Body of a robot joint: it holds the drive and, on a side branch, the next link. Datum: joint axis z, output toward −z; the branch axis crosses at z = 0, angle 0°.

- Gear, bearing and the motor's front flange: 110 mm across, z = −56 to −31, clamped by a 109.9 mm ring in the mouth, from z = −60.5; twelve M4 on a 100 mm circle, every 30° from 15°, reaching 6.7 mm in.
- Stator: 85 mm, bonded, z = −18.5 to 4.5.
- Motor's rear flange: 82 mm pilot, seat at z = 18, rim 109 mm; four M4 on 100 mm at ±15° and ±105°, 6 mm in.
- Plastic cover: rim slanted 15°, centre at z = 44, lip radius 58.8 mm, sponge seal.
- Next link: 111.9 mm disc, face 64 mm from the joint axis, centred 6 mm deep; ten M5 on 99 mm at ±30° to ±150°, 8 mm in; radial M3 locating screw.
- Wires pass from branch to rear. The motor's leads pass outward at 90°, just behind the stator.
- Load: 207 N m; shocks to 376. IP54.
- 9,000 yearly.

At 9,000 a year a pressure die pays, so the housing is cast in A380 with cores from front, rear and branch. Only seats, end faces, threads and a notch for the locating screw's head are machined, and the outside is painted.

Gear, stator and rear pilot must share one axis. Their bores step down from 110 to 85 to 82 mm, so one chucking from the output end cuts all three. The barrel is 120 mm, which leaves 5 mm round the gear, and 4.3 mm under the two scallops at the output end. Behind it, a thin sleeve on ribs holds the stator and carries its torque to the barrel.

The branch is 116 mm across, with a 112 mm recess, 6 mm deep. Its M5 holes are drilled 10.9 mm deep, to 53.1 mm from the joint axis. At 0° and 180° they would break into the bores, and those places stay free. Elsewhere at least about 1 mm remains. At 6 kN each and friction of 0.15, the screws carry 446 N m.

Ribs and pockets keep the branch's walls thin. A 47 mm long window lets the wires through.

The part in CadQuery (millimetres):

```python
"""Large housing."""

import math
import cadquery as cq

PITCH = {4: 0.7, 5: 0.8}
HEAD = {3: 5.5}
BOND = 0.03  # bond line, a side
LEAD = 0.4  # lead-in chamfer
STOCK = 0.6  # left on die-cast faces that are machined
DRAFT = 1.2

barrel, front, rim, slant, wall, blend, scallop = 120, -60.5, 44, 15, 4, 5, 24
branch, branch_end, recess_d, recess = 116, 70, 112, 6
top, cap_wall = 80, 2.5
coupling, coupling_pcd, coupling_thread, locator = 5, 99, 9.3, 3
stator_rib, rib, boss, cored, rib_rings, window = 5, 2.6, 9, 4, (20, 41), (-8, 39, 6, 8.5)
gear, gear_seat, gear_screw, gear_pcd, gear_count = 110, -31, 4, 100, 12
stator, stack, stack_z, stator_rim = 85, 23, -18.5, 2.2
rear_seat, deck_d, rear_pcd = 18, 109, 100

COUPLING_ANGLES = [side * a for side in (1, -1) for a in range(30, 151, 30)]
LEAD_ANGLE = 90
SCALLOP_DEPTH = 0.7
BEAD_H = 4.5
BEAD_RISE = 0.8
REBATE = 3.5
CAP_PLAY = 0.15

r = barrel / 2
face = branch_end - recess
stack_end = stack_z + stack
pilot = stator - stator_rim - 0.8
lip = r - cap_wall + 1.3
gear_angles = [(k + 0.5) * 360 / gear_count for k in range(gear_count)]
rear_angles = [side * (gear_angles[0] + a) for side in (1, -1) for a in (0, 90)]
gear_thread = 2 * gear_screw + 0.5


def circle_of(pcd, angles):
    return [(pcd / 2 * math.cos(math.radians(a)), pcd / 2 * math.sin(math.radians(a))) for a in angles]


def around(radius, angles):
    """Places on a circle, each turned to face outward."""
    return [cq.Location((0, 0, 0), (0, 0, 1), a) * cq.Location((radius, 0, 0)) for a in angles]


def lean(length, angle=DRAFT):
    return length * math.tan(math.radians(angle))


def up(z):
    """A face at height z that looks up."""
    return cq.Plane((0, 0, z), (1, 0, 0), (0, 0, 1))


def down(z):
    """A face at height z that looks down; its y runs the other way."""
    return cq.Plane((0, 0, z), (1, 0, 0), (0, 0, -1))


def outward(x):
    """A face across the branch that looks away from the z axis; its x runs along z."""
    return cq.Plane((x, 0, 0), (0, 0, 1), (1, 0, 0))


def rim_plane(lift=0):
    c, s = math.cos(math.radians(slant)), math.sin(math.radians(slant))
    return cq.Plane((-lift * s, 0, rim + lift * c), (c, 0, s), (-s, 0, c))


def beyond(plane):
    """All the room on the side to which a plane looks."""
    return cq.Workplane(plane).rect(500, 500).extrude(500)


def cylinder(radius):
    """A long cylinder on the z axis, with its seam away from the branch."""
    return cq.Workplane("XY").cylinder(4 * r, radius).rotate((0, 0, 0), (0, 0, 1), 180)


def turned(points):
    """A round piece from its (r, z) corners."""
    return cq.Workplane("XZ").polyline(points).close().revolve()


def core(plane, sketch, depth, draft=DRAFT):
    """Cores that reach from a sketch on a plane to a depth under it, narrowed by the draft."""
    cores = []
    for profile in sketch:
        outline = profile.outerWire()
        foot = outline.offset2D(-lean(depth, draft), "intersection")[0]
        cores.append(cq.Solid.makeLoft([outline, foot.moved(cq.Location((0, 0, -depth)))], True))
    return cq.Workplane(obj=cq.Compound.makeCompound(cores).moved(plane.location))


def tap(plane, points, d, depth):
    """Blind threads, drilled two pitches deeper."""
    threads = cq.Workplane(plane).pushPoints(points).circle(d / 2).extrude(-depth)
    drilled = cq.Workplane(plane).pushPoints(points).circle((d - PITCH[d]) / 2).extrude(-depth - 2 * PITCH[d])
    return threads.union(drilled)


# The outside of a housing as cast: barrel, branch, blend, rim bead and the two scallops at the output end
body = (
    cylinder(r)
    .union(cq.Workplane(outward(0)).circle(branch / 2).extrude(branch_end))
    .edges("%BSPLINE").fillet(blend)
)
bead = (
    cylinder(r + BEAD_RISE)
    .intersect(beyond(rim_plane(-BEAD_H)))
    .edges("%ELLIPSE").chamfer(BEAD_RISE - 0.15)
)
body = body.union(bead).cut(beyond(rim_plane())).cut(beyond(down(front)))

half_chord = 0.9 * r
arc = (half_chord ** 2 + scallop ** 2) / (2 * scallop)
scallops = (
    cq.Workplane("XZ")
    .moveTo(0, front + scallop - arc).circle(arc)
    .extrude(r + 1, both=True)
    .cut(cq.Workplane("XY").cylinder(8 * r, r - SCALLOP_DEPTH))
)
body = body.cut(scallops)

# The mouth with its rebate
floor, mouth = rear_seat + STOCK, r - wall
body = body.cut(turned([(0, floor), (mouth, floor), (mouth + lean(top - floor), top), (0, top)]))

# The slanted slice of a slim cone by which the cap's lip sits in the housing's rebate
rise, seat_r = r / 2, lip + CAP_PLAY
register = (
    turned([(0, rim - rise), (seat_r - lean(rise, 0.6), rim - rise), (seat_r + lean(rise, 0.6), rim + rise), (0, rim + rise)])
    .intersect(beyond(rim_plane(-REBATE)))
    .cut(beyond(rim_plane(1)))
)
body = body.cut(register)

# The pockets between the ribs round the stator's sleeve, and the notch for the motor's leads
# (the circles start on a rib, so that the pockets' arcs stay whole)
stator_pockets = (
    cq.Sketch()
    .push(around(0, gear_angles[:1]))
    .circle(mouth - 0.2)
    .circle(stator / 2 + wall - 0.5, mode="s")
    .push(around(gear_pcd / 2, gear_angles))
    .rect(r / 2, stator_rib, mode="s")
    .push(around(gear_pcd / 2, rear_angles))
    .rect(r / 2, gear_screw + 3, mode="s")
    .reset().vertices().fillet(2)
)
lead_notch = cq.Sketch().push(around(stator / 2, [LEAD_ANGLE])).rect(14, 9)
body = (
    body
    .cut(core(up(floor), stator_pockets, floor - gear_seat - wall))
    .cut(core(up(floor), lead_notch, floor - stack_end - 2, 3))
)

# The branch's pockets between its rings and ribs, the cored screw holes and the wire window
inner, outer = rib_rings
half_boss = [(boss, rib / 2), (coupling / 4, boss / 2), (-coupling / 4, boss / 2), (-boss, rib / 2)]
boss_outline = [(x, side * y) for side in (1, -1) for x, y in half_boss[::side]]
outer_pockets = (
    cq.Sketch()
    .circle(recess_d / 2 - 1.2)
    .push(around(coupling_pcd / 2, range(0, 360, 30)))
    .polygon(boss_outline + boss_outline[:1], mode="s")
    .reset()
    .circle(outer + rib, mode="s")
    .vertices().fillet(1.3)
)
inner_pockets = (
    cq.Sketch()
    .push(around(0, [180]))
    .circle(outer)
    .circle(inner + rib, mode="s")
    .push(around(outer, (*COUPLING_ANGLES, 180)))
    .rect(2 * outer - inner, rib, mode="s")
    .reset().vertices().fillet(1.3)
)
cast_face = outward(face + STOCK)
for sketch in (outer_pockets, inner_pockets, cq.Sketch().circle(inner)):
    body = body.cut(core(cast_face, sketch, 0.8 * face).cut(cylinder(r)))

cored_depth = 5 * cored
cored_holes = cq.Compound.makeCompound([
    cq.Solid.makeCone(
        cored / 2, cored / 2 - lean(cored_depth, 0.8), cored_depth,
        cq.Vector(face + STOCK, y, z), cq.Vector(-1, 0, 0),
    )
    for y, z in circle_of(coupling_pcd, range(0, 360, 30))
])
body = body.cut(cq.Workplane(obj=cored_holes).cut(cylinder(r)))

z0, z1, w0, w1 = window
wire_window = (
    cq.Sketch()
    .polygon([(z0, -w0), (z1, -w1), (z1, w1), (z0, w0), (z0, -w0)])
    .vertices().fillet(4)
)
body = body.cut(core(cast_face, wire_window, face + STOCK - (r - wall - 3)))

# Front face, gear seat, stator seat and the rear flange's pilot, all bored in one chucking
gear_r, stator_r, pilot_r = gear / 2, stator / 2 + BOND, pilot / 2
body = body.cut(turned([
    (0, front), (gear_r + LEAD, front), (gear_r, front + LEAD), (gear_r, gear_seat),
    (stator_r + LEAD, gear_seat), (stator_r, gear_seat + LEAD), (stator_r, stack_end),
    (pilot_r, stack_end), (pilot_r, rear_seat + 1), (0, rear_seat + 1),
]))
body = (
    body
    .cut(cq.Workplane(up(rear_seat)).circle((deck_d + 1) / 2).extrude(1))
    .cut(tap(down(gear_seat), circle_of(gear_pcd, gear_angles), gear_screw, gear_thread))
    .cut(tap(up(rear_seat), circle_of(rear_pcd, rear_angles), gear_screw, gear_thread + 0.5))
)

# The recess, the ten threads and the locating notch that take the next link's disc
recess_r = recess_d / 2
coupling_recess = (
    cq.Workplane("XY")
    .polyline([(face, 0), (face, recess_r), (branch_end - LEAD, recess_r), (branch_end, recess_r + LEAD), (branch_end, 0)])
    .close()
    .revolve(360, (0, 0, 0), (1, 0, 0))
)
locating_notch = (
    cq.Workplane(outward(face))
    .center(recess_r + 2, 0)
    .rect(8, HEAD[locator] + 0.1)
    .extrude(recess + 3)
)
body = (
    body
    .cut(coupling_recess)
    .cut(tap(outward(face), circle_of(coupling_pcd, COUPLING_ANGLES), coupling, coupling_thread))
    .cut(locating_notch)
)

result = body
```
